A small hinge pin is wanted for two places in a prosthetic hand: the middle joint of each of the four fingers, and the balance beam in the palm that shares out the cable's pull.

In both, an eye 8 mm thick and 10.8 mm across turns between two cheeks. Round the finger's eye runs a groove for the tendon and the return elastic, 3.4 mm wide, in the middle of its thickness; its floor comes as near as 3.85 mm to the pin's axis. The cheeks stand 8.6 mm apart. In the fingers they measure 14.6 mm over their outer faces, and nothing may stand proud of those. The seats in the cheeks will be cut to suit your pin, and so will the eye's bore.

The main load is square to the pin and in one known direction. In a finger it briefly reaches 175 N, nearly 90 N on each cheek; in the beam it is 100 N. The eye swings by up to 90° and the pin should stay still. It goes in by hand from one side, without loose parts, and must tolerate the scatter of desktop prints. That makes 150 pins a year, worn next to sweat and splashes.

No loose parts and entry from one side call for a snap pin, printed solid in PLA. At 5.6 mm in a 5.9 mm bore it leaves about 2.4 mm of wall in the eye, but as little as 0.9 mm under the finger's groove. The full wall on both sides of the groove, 4.6 mm wide in all, can take the 175 N alone: 175 / (2 x 2.4 x 4.6) is about 8 MPa.

The load's direction is known, so I place the split by it. A slot 1.2 mm wide and 12.3 mm long makes two arms that flex square to the load, and the pin keeps its depth in the loaded direction. A flat 2.2 mm from the axis bears on a matching flat in the cheeks, so a round bore can't wedge the slot shut. It is also the face on the print bed, so the arms bend along the layers.

Two flats, 4.5 mm across, leave barbs at the end. Each arm gives 0.4 mm to pass a rib in the last cheek: 1.5 x 2.2 x 0.4 / 11.2² is about 1% strain. The flats are 0.5 mm longer than the rib at each end, for scatter. An oblong head, 0.8 mm thick, sits in a recess 1.3 mm deep and stops rotation. The spare at the barbs lets the pin slide back 0.5 mm, and a head that filled the recess would then stand 0.5 mm proud of the cheek, which the fingers don't allow; this one comes flush. The slot ends 1.8 mm short of the head's outer face, which gives the arms their root. Bending at 175 N comes close to PLA's strength and must be tested.

The model, in CadQuery:

```python
"""Finger pin. From its oblong head, just below the cheek's face at y = 0, along -y, split, to two barbs; the flat at +x lies on the print bed."""

import cadquery as cq

PLAY = 0.3
TONGUE_WIDTH = 8
FINGER_WIDTH = 14.6
FORK_GAP = TONGUE_WIDTH + 2 * PLAY
PIN_D, PIN_FLAT = 5.6, 2.2  # the printed snap pins; under load the flat bears on a flat in the fork, so that no bore wedges the split shut
HEAD_WIDTH, HEAD_LENGTH, HEAD_THICK, HEAD_R = 5.8, 7.8, 0.8, 0.8
NECK_FLATS, BARB_LENGTH, BARB_LAND, BARB_SPARE = 4.5, 1.1, 0.3, 0.5  # the pin can slide back by BARB_SPARE, so its head lies that far below the cheek's face
SPLIT_WIDTH, SPLIT_LENGTH = 1.2, 12.3


def across(y=0):
    """A workplane for side views (x, z); it is extruded toward -y."""
    return cq.Workplane("XZ", origin=(0, y, 0))


catch, neck = BARB_LENGTH - FINGER_WIDTH, BARB_SPARE - (FINGER_WIDTH + FORK_GAP) / 2
pin = (
    cq.Workplane("XY")
    .polyline([(0, -BARB_SPARE), (0, -FINGER_WIDTH), (NECK_FLATS / 2, -FINGER_WIDTH), (PIN_D / 2, catch - BARB_LAND), (PIN_D / 2, -BARB_SPARE)])
    .close()
    .revolve(360, (0, 0), (0, 1))
)
notch = (
    cq.Workplane("YZ")
    .polyline([(catch, NECK_FLATS / 2), (neck, NECK_FLATS / 2), (neck + NECK_FLATS / 2, NECK_FLATS), (catch, NECK_FLATS)])
    .close()
    .extrude(PIN_D, both=True)
)
head = across(-BARB_SPARE).rect(HEAD_WIDTH, HEAD_LENGTH).extrude(HEAD_THICK).edges("|Y").fillet(HEAD_R)
beyond_flat = cq.Workplane("YZ", origin=(PIN_FLAT, 0, 0)).rect(3 * FINGER_WIDTH, 2 * HEAD_LENGTH).extrude(PIN_D)
slot = cq.Workplane("YZ").center(-FINGER_WIDTH, 0).slot2D(2 * SPLIT_LENGTH, SPLIT_WIDTH).extrude(PIN_D, both=True)

result = pin.cut(notch).cut(notch.mirror("XY")).union(head).cut(beyond_flat).cut(slot)
```
